Inside a robot's base, one bracket carries the encoder board, backup battery and two connectors. It hangs on the rear panel and comes out with it. x runs inward from the panel, y is height, z is sideways from the mounting plane.

- Panel: two M3 threads at y = ±15, z = 13.
- Board: four standoffs with 4.2 mm shanks at x = 16 and 76, y = ±23.
- Battery: two M3 screws at x = 98, y = ±12.
- Motor connector: 47.4 x 16 mm body through the plane at x = 92, y = -45, M3 screws 30 mm either side along x.
- Brake connector: M16 body at x = 68, y = -68.
- Earth screw: M4 at x = 50, y = -70.

A motor stands 131 mm from the panel above y = -8. Below that there is room to x = 160. Cables need everything under y = -90. Plugs are pulled off sideways by hand, at 50 N. Dry indoor air, 500 a year.

Everything mounts on one plane, so a single bent sheet does the job: a web for the parts and a 22 mm flange for the panel. I cut it from 3 mm DC01 and bend it once. Zinc plating keeps it conductive for the earth screw.

The web is 60 mm high and 116 mm long beside the motor. Below the motor it continues as an apron, from x = 40 to 131 and down to y = -82, which holds both connectors clear of the board. The motor connector gets a 48 x 16.5 mm window and the brake connector a 16.3 mm hole.

Pulling the motor plug with 50 N bends the web near the flange by about 50 x 89 = 4450 N mm. On 60 x 3 mm that is 49 MPa, well within mild steel. The 3 mm also gives the M3 screws six turns of thread, so they need no nuts.

The model, in FreeCAD:

```python
"""Board bracket. y is its height in the robot; what is "seen from above" or "from below" here is seen from +z or from -z."""

import math

import FreeCAD as App
import Part
from FreeCAD import Vector


def shifted(points, by):
    return [(x + by[0], y + by[1]) for x, y in points]


def grid(xs, ys):
    return [(x, y) for x in xs for y in ys]


def outline(points):
    """A face through corners (x, y) or (x, y, radius)."""
    corners = [Vector(p[0], p[1], 0) for p in points]
    edges = []
    ends = []
    for i, p in enumerate(points):
        corner = corners[i]
        if len(p) == 2:
            ends.append((corner, corner))
            continue
        radius = p[2]
        back = (corners[i - 1] - corner).normalize()
        ahead = (corners[(i + 1) % len(corners)] - corner).normalize()
        half = back.getAngle(ahead) / 2
        run = radius / math.tan(half)
        middle = corner + (back + ahead).normalize() * (radius / math.sin(half) - radius)
        ends.append((corner + back * run, corner + ahead * run))
        edges.append((i, Part.Arc(ends[i][0], middle, ends[i][1]).toShape()))
    arcs = dict(edges)
    edges = []
    for i in range(len(points)):
        edges.append(Part.LineSegment(ends[i - 1][1], ends[i][0]).toShape())
        if i in arcs:
            edges.append(arcs[i])
    return Part.Face(Part.Wire(edges))


def disc(d, z0, z1, at=((0, 0),)):
    return [Part.makeCylinder(d / 2, z1 - z0, Vector(x, y, z0)) for x, y in at]


PLUG_MOUNT = (16, 1.5)
BRACKET_BOLTS = [(-3, 130), (-3, 160)]

SHEET_T, BRACKET_Y, BRACKET_Z, BRACKET_L, BRACKET_H, BRACKET_FLANGE = 3, -16, 145, 116, 60, 22
BOARD_X = 46
STANDOFF_D = 4.2
BOARD_BOLTS = grid((-30, 30), (-23, 23))
BATTERY_X = 98
APRON_X, APRON_Y = (40, 131), -82  # the web runs on downward, and holds the plugs that part the robot's harness from the cabinet's cable
MOTOR_PLUG_AT, BRAKE_PLUG_AT = (92, -45), (68, -68)
SHROUD_CUTOUT = (48, 16.5)
PLUG_SCREW_PITCH = 60
# Threads are plain
MOTOR_PLUG_TAPS = shifted(grid((-PLUG_SCREW_PITCH / 2, PLUG_SCREW_PITCH / 2), [0]), MOTOR_PLUG_AT)
BRACKET_EARTH_TAP = [(50, -70)]
BATTERY_TAPS = grid([BATTERY_X], (-12, 12))
BRACKET_HOLES = [(z - BRACKET_Z, y - BRACKET_Y) for y, z in BRACKET_BOLTS]  # (y, z) on the flange


def bracket_blank(start):
    """The web seen from above, drawn on to x = start."""
    half, (x0, x1) = BRACKET_H / 2, APRON_X
    return outline([(start, -half), (x0, -half, 3), (x0, APRON_Y, 5), (x1, APRON_Y, 5), (x1, -half, 5), (BRACKET_L, -half, 3),
                    (BRACKET_L, half, 5), (start, half)])


t = SHEET_T

# The bent sheet, 1 mm oversize where the blank trims it
x_end = APRON_X[1] + 1
section = outline([(0, 0, 2 * t), (x_end, 0), (x_end, t), (t, t, t), (t, BRACKET_FLANGE), (0, BRACKET_FLANGE)])
section.rotate(Vector(0, 0, 0), Vector(1, 0, 0), 90)
section.translate(Vector(0, APRON_Y - 1, 0))
sheet = section.extrude(Vector(0, BRACKET_H / 2 - APRON_Y + 2, 0))

blank = bracket_blank(-1).extrude(Vector(0, 0, BRACKET_FLANGE + 2))
blank.translate(Vector(0, 0, -1))
bracket = sheet.common(blank)

# Shroud cutout
cx, cy = MOTOR_PLUG_AT
dx, dy = SHROUD_CUTOUT[0] / 2, SHROUD_CUTOUT[1] / 2
shroud = outline([(cx - dx, cy - dy, 1), (cx + dx, cy - dy, 1), (cx + dx, cy + dy, 1), (cx - dx, cy + dy, 1)])
shroud.translate(Vector(0, 0, -1))
cuts = [shroud.extrude(Vector(0, 0, t + 2))]

# Holes in the web
cuts += disc(PLUG_MOUNT[0] + 0.3, -1, t + 1, [BRAKE_PLUG_AT])
cuts += disc(STANDOFF_D, -1, t + 1, shifted(BOARD_BOLTS, (BOARD_X, 0)))
cuts += disc(3, -1, t + 1, BATTERY_TAPS)
cuts += disc(4, -1, t + 1, BRACKET_EARTH_TAP)
cuts += disc(3, -1, t + 1, MOTOR_PLUG_TAPS)

# Holes in the flange
cuts += [Part.makeCylinder(3.4 / 2, t + 2, Vector(-1, y, z), Vector(1, 0, 0)) for y, z in BRACKET_HOLES]

result = bracket.cut(cuts).removeSplitter()
Part.show(result)
```
